Behind a motor's rear bearing, the shaft carries the rotor of a magnetic position sensor. This piece sets the distance between them and passes the clamp force of one M4 end screw. Take the bearing's rear face as zero.

- Shaft tail: 9.50 mm diameter, starting at −0.5 mm.
- Bearing inner ring: 17 mm bore, 24.4 mm outside.
- Sensor rotor: front face at 9 mm, with a flat hub from 9.52 to 18 mm diameter.
- Fixed wall: a 24 mm hole surrounds the shaft from 3 to 9 mm.
- The whole stack turns at 5000 rpm. Stray flux from the motor must not be led into the sensor.
- Quantity: 2,000 a year.

A magnetic spacer would lead the motor's flux towards the sensor, so this one is 303 stainless, a non-magnetic grade that turns well. All its surfaces are round, and bar turning makes it complete.

Its length is 9 mm, exactly the distance from bearing to sensor rotor. The 9.54 mm bore slides over the shaft tail with 0.04 mm of play.

The bearing end is 22 mm across: wide enough to overlap the 17 mm inner ring by 2.5 mm all round, yet 1 mm clear of the fixed hole. After 4 mm the outside tapers to a 15 mm nose, which bears within the sensor's 18 mm hub. Chamfers of 0.5 mm at both ends of the bore let it start on the shaft. The clamp force thus passes straight from sensor rotor to inner ring.

The part in FreeCAD (millimetres):

```python
"""Resolver spacer."""

import FreeCAD as App
import Part
from FreeCAD import Vector

LEAD_IN = 0.5
REAR_BEARING, REAR_BEARING_Z, SLIDING_FIT = (17, 40, 12, 24.4), 158, 0.02  # 6203-2RS
SPRING_Z = REAR_BEARING_Z + REAR_BEARING[2]
SPRING_H = 3
WALL_Z = SPRING_Z + SPRING_H
WALL_T = 6
FLOOR_Z = WALL_Z + WALL_T
RESOLVER_BORE = 9.52
SPACER_D = 22
SPACER_NOSE_D = 15
SPACER_STEP = 4


def outline(points):
    """A face in the plane of radius and z, ready to revolve."""
    corners = [Vector(r, 0, z) for r, z in points]
    return Part.Face(Part.makePolygon(corners + corners[:1]))


def turned(points):
    """The solid that an outline of (radius, z) sweeps about z."""
    return outline(points).revolve(Vector(0, 0, 0), Vector(0, 0, 1), 360)


def spacer_outline():
    bore, length = (RESOLVER_BORE + SLIDING_FIT) / 2, FLOOR_Z - SPRING_Z
    return [(bore + LEAD_IN, 0), (SPACER_D / 2, 0), (SPACER_D / 2, SPACER_STEP), (SPACER_NOSE_D / 2, SPACER_STEP + 3), (SPACER_NOSE_D / 2, length), (bore + LEAD_IN, length),
            (bore, length - LEAD_IN), (bore, LEAD_IN)]


result = turned(spacer_outline())
Part.show(result)
```
